A small robot's forearm hangs on one flat blade, 2 mm thick and 12 mm wide, with 6.5 mm slots along its middle. Sideways it is limp. Design the part that backs it up from the front and closes the elbow's fork.

Measure from the elbow axis, down and sideways from the fork's middle. The blade's inner face is at +17.75 mm, the opposite cheek's at -17.75 mm; the cheek ends 24 mm down. A cross bar between them, 20.5 mm down, has M2 threads at +5 and -5 mm. Near the wrist, 113 mm down, an angle on the blade offers a 2.2 mm hole at +11.25 mm. A cloth sleeve encloses blade and part from 32 to 120 mm down; its inside starts at +1.5 mm. The front faces of bar and angle lie in one plane, 6 mm ahead of the axis; the sleeve's inside is 2 mm further forward.

Above the bar, keep 15 mm clear round the axis for the elbow servo. With the arm straight, the shoulder can push the hand, 146 mm down, sideways with 2.7 N; with the elbow bent to its full 110 degrees, it can push with 16 N. The same part should fit both arms; two a year.

Sideways, the slotted blade has only 5.5 x 2 mm of metal. Pushed with 2.7 N, the hand would give by more than 4 mm. With 16 N the blade alone would be stressed to over 450 N/mm2 and stay bent. A flat plate at right angles to it meets the same push edge on. With 13.75 mm of width it is about a hundred times as stiff that way, even with its own slots. At 16 N its stress stays under 70 N/mm2, which 6061-T6 bears easily.

I cut it from 2 mm 6061 sheet. The head is 34.5 mm wide and spans the fork with 0.5 mm to spare at each side. Two screws hold it to the cross bar. Below the cheek it slants in to a strip from +3.5 to +17.25 mm, which fits the sleeve and ends 119 mm down.

The two screws alone do not hold the head still at 16 N. They sit 10 mm apart, so each takes over 200 N sideways, and an M2 screw grips with only about 100 N. The plate would turn in its 2.2 mm holes and leave the wrist up to 2 mm aside. So the head must also be glued to the bar with epoxy. Over 34.5 x 5 mm the glue bears less than 3 N/mm2, and bar and plate still come off the cheeks as one.

At the wrist the plate is tapped M2 for the screw through the angle, so no nut is needed inside the sleeve. Two 6.5 mm slots lighten the strip and leave 3.6 mm along each edge. The top edge lies 17.5 mm below the axis, outside the servo's space. Being flat, without countersinks, the plate turns over for the other arm.

The part in CadQuery (millimetres):

```python
"""Forearm front. Flat; closes the elbow's fork, fills the sleeve and backs the blade against side loads."""

import cadquery as cq

CLEAR = {1.6: 1.8, 2: 2.2, 2.2: 2.4, 2.5: 2.7, 3: 3.2, 8: 8.4}


class ArmServo:
    height = 26
    boss = 4.1  # back plate
    bearing_w, flange = 3, 0.6  # bearing MF83ZZ
    horn_face, cheek = 5, 2


def fork(servo):
    """Width between a fork's cheeks: the horn meets one, and the rear bearing's flange lies on the outside of the other."""
    return servo.horn_face + servo.height + servo.boss + servo.bearing_w - servo.flange - servo.cheek


CRADLE_R = 2
ARM_T = ArmServo.cheek
ELBOW_BLOCK_Z = -20.5
ELBOW_BLOCK_X = 5
FOREARM_FRONT_TOP, FOREARM_SLANT, FOREARM_FRONT_X, WRIST = -17.5, (-24, -32), 3.5, -120
FOREARM_SLOT_W, FOREARM_SLOTS = 6.5, [(-108, -74), (-70, -36)]
CLEAT_HOLE = 6.5
CLEAT_Z = -113


def ladder(x, width, spans, r):
    """Windows of one width, one above the other."""
    windows = cq.Workplane("XY")
    for v0, v1 in spans:
        window = cq.Workplane("XY").center(x, (v0 + v1) / 2).rect(width, v1 - v0).extrude(ARM_T).edges("|Z").fillet(r)
        windows = windows.add(window)
    return windows.combine()


ARM_FORK = fork(ArmServo) / 2

half, (inner, outer) = ARM_FORK - 0.5, FOREARM_SLANT
result = (
    cq.Workplane("XY")
    .polyline([
        (half, FOREARM_FRONT_TOP),
        (-half, FOREARM_FRONT_TOP),
        (-half, inner),
        (FOREARM_FRONT_X, outer + 1),
        (FOREARM_FRONT_X, WRIST + 1),
        (half, WRIST + 1),
    ])
    .close()
    .pushPoints([(x, ELBOW_BLOCK_Z) for x in (-ELBOW_BLOCK_X, ELBOW_BLOCK_X)])
    .circle(CLEAR[2] / 2)
    .pushPoints([(ARM_FORK - CLEAT_HOLE, CLEAT_Z)])
    .circle(2 / 2)
    .extrude(ARM_T)
    .cut(ladder((half + FOREARM_FRONT_X) / 2, FOREARM_SLOT_W, FOREARM_SLOTS, CRADLE_R))
)
```
